Two of these hold a wire-and-tube condenser of about 1.1 kg off the back of a refrigerator, so that room air can rise on both sides of it. Each has an M4 thread in the cabinet's flat rear face 284 mm to either side of the middle, and carries one level steel tube, 4.76 mm thick and reaching 202 mm each way, whose centre is 13 mm behind that face. The face stays flat to 295 mm from the middle, and a 6.35 mm gas tube runs upright past the part at 245 mm on the right, also centred 13 mm behind the face, and must not be touched; at 6,000 a year, the part should cost very little.

The tube's near side is 10.6 mm from the cabinet, so the part has to reach the screws on the face and still present a surface at that height. A strip of 1 mm steel, 20 mm wide and cranked at both ends, does this with four bends. Steel also allows the condenser's tube to be resistance welded to it.

The cranks stand 235 mm from the middle. That is outside the ends of the condenser's run, and leaves 6 mm to the upright gas tube, which then passes almost 9 mm behind the strap's foot. The strip ends at 294 mm, still on the flat of the cabinet. Both halves are alike, so it cannot be fitted the wrong way round.

Holes of 4.8 mm give the M4 screws 0.4 mm a side for bending errors over the 568 mm between them. The weight acts across the 20 mm width: 6 N x 568 / 4 / (1 x 20² / 6) = 13 MPa.

CAD program (build123d, mm):

```python
"""Condenser strap."""

from build123d import *

SIDES = (-1, 1)
DEPTH = 580
SKIN_R = 1.2
BASE_X = 262
HINGE_SCREWS = ((-22, 43), (22, 43), (0, 33))  # x from BASE_X, z; the strap's holes take the second one's x
EDGE_X = BASE_X + HINGE_SCREWS[1][0]
LOOP = (4.76, 0.7, 15)
COND_Y = 593


def rod(d, length, at=(0, 0, 0), way=(0, 0, 1)):
    return Solid.make_cylinder(d / 2, length, Plane(at, z_dir=way))


def bores(d, places, y=0, length=DEPTH):
    """Holes from front to rear at places (x, z)."""
    return [rod(d, length, (x, y, z), (0, 1, 0)) for x, z in places]


def elbows(corners, r):
    """A line through square corners, rounded to r."""
    points = [Vector(p) for p in corners]
    with BuildLine() as line:
        start = points[0]
        for before, corner, after in zip(points, points[1:], points[2:]):
            a, b = ((p - corner).normalized() * r for p in (before, after))
            Line(start, corner + a)
            start = TangentArc(corner + a, corner + b, tangent=-a) @ 1
        Line(start, points[-1])
    return line.wire()


def folded(corners, t, r, plane, length):
    """Bent sheet: its middle line runs through the corners; r is the inside radius."""
    with BuildPart() as part:
        with BuildSketch(plane):
            trace(elbows(corners, r + t / 2), line_width=t)
        extrude(amount=length, dir=plane.z_dir)
    return part.part


CUT = Mode.SUBTRACT

high = COND_Y - LOOP[0] / 2 - DEPTH - 0.5
with BuildPart() as strap:
    add(folded([(-294, 0.5), (-235, 0.5), (-235, high), (235, high), (235, 0.5), (294, 0.5)], 1, SKIN_R, Plane.XY.offset(-10), 20))
    add(bores(4.8, [(s * EDGE_X, 0) for s in SIDES]), mode=CUT)

result = strap.part
```
